An 11 mm cable bundle runs through a robot joint whose motor shaft turns at 3,025 rpm. We need the lining that keeps the two apart, turns with the output at up to 25 rpm and drives an encoder hub at the rear.

Distances run rearward from the end of the output flange's hub:
- Flange: 16 mm bore, 8 mm deep, in front of the datum. It holds the part.
- Grease seal in the shaft, 17 mm lip: 3.5 to 8.5 mm.
- Bearing in the shaft, 15 mm bore: 42.5 to 47.5 mm. It may lie 0.03 mm off the flange's axis.
- Shaft bore of 17 mm: 48 to 72.5 mm.
- Encoder hub, 15 mm bore: 73 to 80 mm.
- Cover, 16 mm hole: 87.5 to 89.5 mm.

The part enters from the flange's end, through seal and bearing. Make 1,000 a year.

The bundle needs 11 mm and the bearing allows 15 outside, so a 13 mm bore leaves a wall of about 1 mm. Drawn 6061 tube is near this shape already. It is turned against the tailstock to a length of 97 mm.

The rear part is 14.95 mm and slides through the seal without touching its lip. A cone 4 mm long then opens the lip onto a 16.97 mm land. Hard anodising gives the lip a hard track and adds 0.03 mm to the diameter, which brings both seats to size. The neck is turned to 16.04 mm, a press fit in the flange. It is masked in the bath, since the coat would bring it to 16.07 mm and nearly double the squeeze on its thin wall.

The thin wall also helps the bearing, because a slender tube gives way to an error of 0.03 mm. The rear end stops 0.5 mm inside the cover's face.

The model, in CadQuery:

```python
"""Output tube. Guards the user's cables from the fast shaft, and brings the flange's angle to the rear. It is slender, so 0.03 off line loads its bearing with under 80 N. Here z runs forward from the tube's rear end; the end of the flange's hub, the brief's datum, lies at z = 89."""

import cadquery as cq

EDGE, LEAD_IN = 0.3, 0.5  # chamfers
SLIP_PLAY = 0.02
PRESS = 0.04
BORE = 13
COVER_H = 22
BODY_H = 28
COLLAR_H = 15.5
BRIM_H = 3
RING_H = 17
FLANGE_GAP = 1.5
HOUSING_H = BODY_H + COLLAR_H
REAR_Z = 2  # the cover's rear face, in the joint's own heights, which serve here only to work out the tube's lengths
HOUSING_Z = REAR_Z + COVER_H
BRIM_Z = HOUSING_Z + HOUSING_H
RING_Z = BRIM_Z + BRIM_H
SPLINE_Z = RING_Z + RING_H + FLANGE_GAP
TUBE_SEAL = (17, 26, 5)
TUBE_BEARING = (15, 24, 5)
TUBE_SEAL_Z = 83
TUBE_Z, TUBE_NECK_D, TUBE_SPIGOT_L, TUBE_CONE_L = REAR_Z + 0.5, 16, 8, 4
FLANGE_HUB_H = 2.5
TUBE_L = SPLINE_Z + FLANGE_HUB_H + TUBE_SPIGOT_L - TUBE_Z

TUBE_COAT = 0.03  # the hard anodising, on which the seal runs, brings the seats to size
TUBE_D, TUBE_LAND_D, TUBE_LAND = TUBE_BEARING[0] - SLIP_PLAY - TUBE_COAT, TUBE_SEAL[0] - TUBE_COAT, TUBE_SEAL_Z - TUBE_Z
TUBE_ROWS = [  # (diameter, z)
    (BORE, 0), (TUBE_D, 0), (TUBE_D, TUBE_LAND - TUBE_CONE_L), (TUBE_LAND_D, TUBE_LAND), (TUBE_LAND_D, TUBE_L - TUBE_SPIGOT_L),
    (TUBE_NECK_D + PRESS, TUBE_L - TUBE_SPIGOT_L), (TUBE_NECK_D + PRESS, TUBE_L), (BORE, TUBE_L)]

result = (
    cq.Workplane("XZ")
    .polyline([(d / 2, z) for d, z in TUBE_ROWS])
    .close()
    .revolve(360, (0, 0, 0), (0, 1, 0))
    .faces("<Z")
    .edges()
    .chamfer(EDGE)
    .faces(">Z")
    .edges(cq.selectors.RadiusNthSelector(-1))
    .chamfer(LEAD_IN)
)
```
